Design the clear wall of a small vacuum bell, through which users watch a sample from all sides.

- It stands between two steel plates with facing recesses, 174.7 mm in diameter and 3 mm deep. The recess floors are 172.2 mm apart. Take the lower floor as datum.
- Each floor has a groove from 158 to 170.8 mm diameter, 3.3 mm deep, with a 5 mm seal cord on 158 mm bore. The wall's ends must squeeze it 20 to 25%.
- A 3 mm cord around each end centres the wall in its recess, squeezed 10 to 15%. It must not creep along the wall.
- A steel boss 153 mm in diameter stands inside the upper end. The wall may not touch steel.
- Load: 0.1 MPa from outside, and about 2.3 kN end to end.
- Room temperature; wiped with alcohol.
- Quantity: 50 a year, plus spares.

Stock borosilicate tube, 170 mm outside with a 7 mm wall, suits the recesses and needs no mould. The pressure asks little of it: 0.101 × 85 / 7 = 1.2 MPa of hoop compression. The wall is there for the seal, since it leaves a face about 6 mm wide for the 5 mm cord.

The length is 171 mm. That leaves 0.6 mm at each floor, so the cord is squeezed to 3.9 mm, or 22%.

Drawn tube is not round enough to centre by, so both ends are ground parallel and to 169.5 mm over a 2 mm band. The 3 mm cord then has 2.6 mm of room, a 13% squeeze, and the small step at the band's edge keeps it from creeping up the wall. Grinding to this size takes only 0.5 mm off the diameter, and stock tube this wide can be over 1 mm under size. At 169 mm the cord would be squeezed only 5%, with no step behind it. The order therefore asks for tube that measures at least 170 mm across everywhere at both ends, so that the band and its step come out whole. The 156 mm bore clears the boss in its upper end by 1.5 mm. All end edges have 0.3 mm bevels, because a sharp glass edge chips and cuts rubber. The rim of each step, which the 3 mm cord bears on, would cut it in the same way, so it has a 0.1 mm bevel. That leaves 0.15 mm of the step's 0.25 mm face to back the cord.

CAD program (OpenSCAD, mm):

```openscad
// Glass cylinder, upright. Z = 0 is its lower end, 0.6 mm above the lower recess floor.

$fn = 360;

CENTRING_RING = [169.5, 3];
SMALL_EDGE = 0.3;
// stock borosilicate tube, ordered at least this wide at both ends
GLASS_D = 170;
GLASS_WALL = 7;
GLASS_H = 171;
// ground round at both ends of the glass; its step backs the centring ring
BAND_D = CENTRING_RING[0];
BAND_H = 2;
// bevel on the step's rim, which the centring ring bears on
STEP_EDGE = 0.1;

bore = GLASS_D - 2 * GLASS_WALL;

module glass() {
    rotate_extrude()
        polygon([
            [bore / 2 + SMALL_EDGE, 0],
            [BAND_D / 2 - SMALL_EDGE, 0],
            [BAND_D / 2, SMALL_EDGE],
            [BAND_D / 2, BAND_H],
            [GLASS_D / 2 - STEP_EDGE, BAND_H],
            [GLASS_D / 2, BAND_H + STEP_EDGE],
            [GLASS_D / 2, GLASS_H - BAND_H - STEP_EDGE],
            [GLASS_D / 2 - STEP_EDGE, GLASS_H - BAND_H],
            [BAND_D / 2, GLASS_H - BAND_H],
            [BAND_D / 2, GLASS_H - SMALL_EDGE],
            [BAND_D / 2 - SMALL_EDGE, GLASS_H],
            [bore / 2 + SMALL_EDGE, GLASS_H],
            [bore / 2, GLASS_H - SMALL_EDGE],
            [bore / 2, SMALL_EDGE]
        ]);
}

glass();
```
